The robot finds the filler with a stereo camera that works in petrol vapour and gets hosed down. It needs a sealed housing, kept under a few millibar of clean air.

Datum: the window's centre on the front face.
- Camera: 38 mm wide, 44 mm high and 78 mm long with its lenses, looking forward through a glass disc 42 mm across and 3 mm thick. It is fixed to a flat lid on one long side and comes out with it.
- Front: two M5 screws, 43 mm below the datum and 22 mm apart, hold the whole housing. They reach 11 mm in.
- Front: a sun hood on four M3 screws on a 34 mm square.
- Entries: one M12 × 1.5 cable gland at the rear, and M5 air fittings for inlet and outlet.
- The lid seals on foam with four M3 screws.
- IP65, up to 40 °C. 100 a year.

A box milled from one block has no seams, so the lid with its camera slots, the window and the threaded holes are the only places to seal. A folded and welded box would add seams to test, and a casting needs a pattern for a hundred pieces.

The block of 6061 is 148 × 90 × 52 mm, open on the lid's side. Most walls are 3 mm. The front is 8 mm, because the two M5 screws that carry everything are threaded there and the glass sits in a 3 mm recess. The rear is 5 mm for the gland's thread.

The room's corners have an 18 mm radius, which suits a large cutter and leaves solid metal for the lid's M3 threads outside the sealed room.

The air fittings stand near opposite ends, so the clean air sweeps the box from front to rear.

The part in FreeCAD (millimetres):

```python
"""Camera box. z runs forward, y up, and the lid's side faces +x. The brief's datum, the window's centre on the front face, lies at (-14, 82, 278)."""

import math
import FreeCAD as App
import Part
from FreeCAD import Vector

X = Vector(1, 0, 0)
Z = Vector(0, 0, 1)
PITCH = {3: 0.5, 4: 0.7, 5: 0.8, 6: 1, 8: 1.25, 10: 1.5, 12: 1.75}


def drilled(at, along, d, depth):
    """A round cutter that starts 0.5 before the hole's mouth."""
    return Part.makeCylinder(d / 2, depth + 0.5, at - along * 0.5, along)


def tapped(at, along, m, length, through=False):
    """The room that a tapped hole takes, its thread at the major diameter."""
    if through:
        return [drilled(at, along, m, length + 1)]
    pitch = PITCH[m]
    core = round((m - pitch) * 20) / 20
    depth = length + 3 * pitch
    tip = Part.makeCone(core / 2, 0, 0.6 * core / 2, at + along * depth, along)
    return [drilled(at, along, m, length), drilled(at, along, core, depth), tip]


def rounded_box(x, y, z, r, corner):
    """A box whose edges along x are rounded."""
    block = Part.makeBox(x, y, z, corner)
    edges = [e for e in block.Edges if e.BoundBox.XLength > x / 2]
    return block.makeFillet(r, edges)


CROSS_Z = 302
CROSS_TOP = 46
GUARD_BOX = 24
BOX_Z, BOX_LOW, BOX_TOP, BOX_FAR, BOX_NEAR, BOX_WALL, BOX_R = 130, 22, 112, -40, 12, 3, 8  # camera box
WINDOW_Y = 82
WINDOW_W = 42
WINDOW_H = 40
LID_T = 3
GASKET_T = 2
COVER_Z = CROSS_Z - GUARD_BOX
WINDOW_X = (BOX_FAR + BOX_NEAR) / 2
BOX_END, BOX_BACK = 8, 5  # the front wall takes the screws, the back wall the gland
LID_THREAD = math.ceil(12 + 0.1 - (GASKET_T + LID_T) + 2 * PITCH[3])  # M3 x 12, heads sunk by 0.1


def box_holes():
    holes = []
    # lid screws
    for y in (BOX_LOW + 6, BOX_TOP - 6):
        for z in (BOX_Z + 6, COVER_Z - 6):
            holes += tapped(Vector(BOX_NEAR, y, z), -X, 3, LID_THREAD)
    # hood screws
    for x in (-17, 17):
        for y in (-17, 17):
            holes += tapped(Vector(WINDOW_X + x, WINDOW_Y + y, COVER_Z), -Z, 3, BOX_END + 3, True)
    # box screws
    for x in (-11, 11):
        holes += tapped(Vector(WINDOW_X + x, CROSS_TOP - 7, COVER_Z), -Z, 5, BOX_END + 2, True)
    # gland
    holes += tapped(Vector(WINDOW_X, BOX_LOW + 22, BOX_Z), Z, 12, BOX_WALL + 4, True)
    # window and its seat
    window = Vector(WINDOW_X, WINDOW_Y, COVER_Z)
    holes += [drilled(window, -Z, WINDOW_H, BOX_END + 6), drilled(window, -Z, WINDOW_W + 0.2, 3)]
    # purge holes, in and out
    for y, z in ((BOX_LOW + 23, COVER_Z - 28), (BOX_LOW + 38, BOX_Z + 20)):
        holes += tapped(Vector(BOX_FAR, y, z), X, 5, BOX_WALL, True)
    return holes


def make_camera_box():
    box = rounded_box(BOX_NEAR - BOX_FAR, BOX_TOP - BOX_LOW, COVER_Z - BOX_Z, BOX_R / 2,
                      Vector(BOX_FAR, BOX_LOW, BOX_Z))
    room = rounded_box(BOX_NEAR - BOX_FAR - BOX_WALL, BOX_TOP - BOX_LOW - 2 * BOX_WALL,
                       COVER_Z - BOX_Z - BOX_END - BOX_BACK, 18,
                       Vector(BOX_FAR + BOX_WALL, BOX_LOW + BOX_WALL, BOX_Z + BOX_BACK))
    return box.cut(room).cut(box_holes()).removeSplitter()


result = make_camera_box()
Part.show(result)
```
